Four AA cells sit in a well in the back of a hand-held water meter, and this seal keeps 1 m of water (0.1 bar) out of the well at -5 to 50 °C, through repeated cell changes on a wet bank. Measured from the centre of the well's mouth, which is 58.8 mm in x and 57.3 in y with a bay 26 wide and 7 deep in the middle of each 58.8 side, a groove 3.3 wide and 1.6 deep runs round the mouth with its centreline 2.8 outside the edge. A flat ABS cover closes onto the shell around the groove, held only by four small screws at (±21, ±37), outside the seal, and must not be bowed by it; the maker needs 5,000 seals a year.

The cover is held at only four points, and along the sides the seal runs up to 37 mm from the nearest screw in y. A stiff seal would lift the cover there, so this one is closed-cell sponge, which needs little force and lets no water through its cells.

It is 2.5 mm thick in a 1.6 groove, a squeeze of 0.9 / 2.5 = 36%. That leaves some squeeze in hand where the cover bows a little. Solid rubber of the same section would not go in: 3 x 2.5 = 7.5 mm² against 3.3 x 1.6 = 5.3 mm². Sponge gives up volume instead, so 0.15 of play on each side is enough.

The section is a plain rectangle, so the ring is cut from self-adhesive sheet on a steel-rule die. The adhesive keeps it in the groove when the cover is lifted. It passes inside the screws, which therefore need no seals.

The part in FreeCAD (millimetres):

```python
"""Cover gasket."""

import math

import FreeCAD as App
import Part
from FreeCAD import Vector

WELL = (58.8, 57.3)
SCOOP = (26, 7)
SPONGE, SPONGE_T = (1.3, 4.3), 2.5  # cover gasket, measured out from the well: soft, so that the cover stays flat on it


def mouth_corners(out=0):
    """Corners (x, y, radius) of the battery well's mouth with its two scoops, or of a line so far outside it."""
    x, y, scoop = WELL[0] / 2 + out, WELL[1] / 2 + out, SCOOP[0] / 2 + out
    quarter = [(x, y, out + 1), (scoop, y, 1), (scoop, y + SCOOP[1], out + 1)]
    half = quarter + [(-x, y, radius) for x, y, radius in quarter[::-1]]
    return half + [(-x, -y, radius) for x, y, radius in half]


def mouth(out=0):
    corners = [(Vector(x, y, 0), radius) for x, y, radius in mouth_corners(out)]
    arcs = []
    for i, (corner, radius) in enumerate(corners):
        back = (corners[i - 1][0] - corner).normalize()
        ahead = (corners[(i + 1) % len(corners)][0] - corner).normalize()
        middle = corner + (back + ahead) * (radius * (1 - math.sqrt(0.5)))
        arcs.append(Part.Arc(corner + back * radius, middle, corner + ahead * radius))
    edges = []
    for i, arc in enumerate(arcs):
        edges.append(Part.LineSegment(arcs[i - 1].EndPoint, arc.StartPoint).toShape())
        edges.append(arc.toShape())
    return Part.Face(Part.Wire(edges))


def well_band(inner, outer, height):
    """A loop that goes round the mouth of the battery well."""
    up = Vector(0, 0, height)
    return mouth(outer).extrude(up).cut(mouth(inner).extrude(up))


result = well_band(*SPONGE, SPONGE_T)
Part.show(result)
```
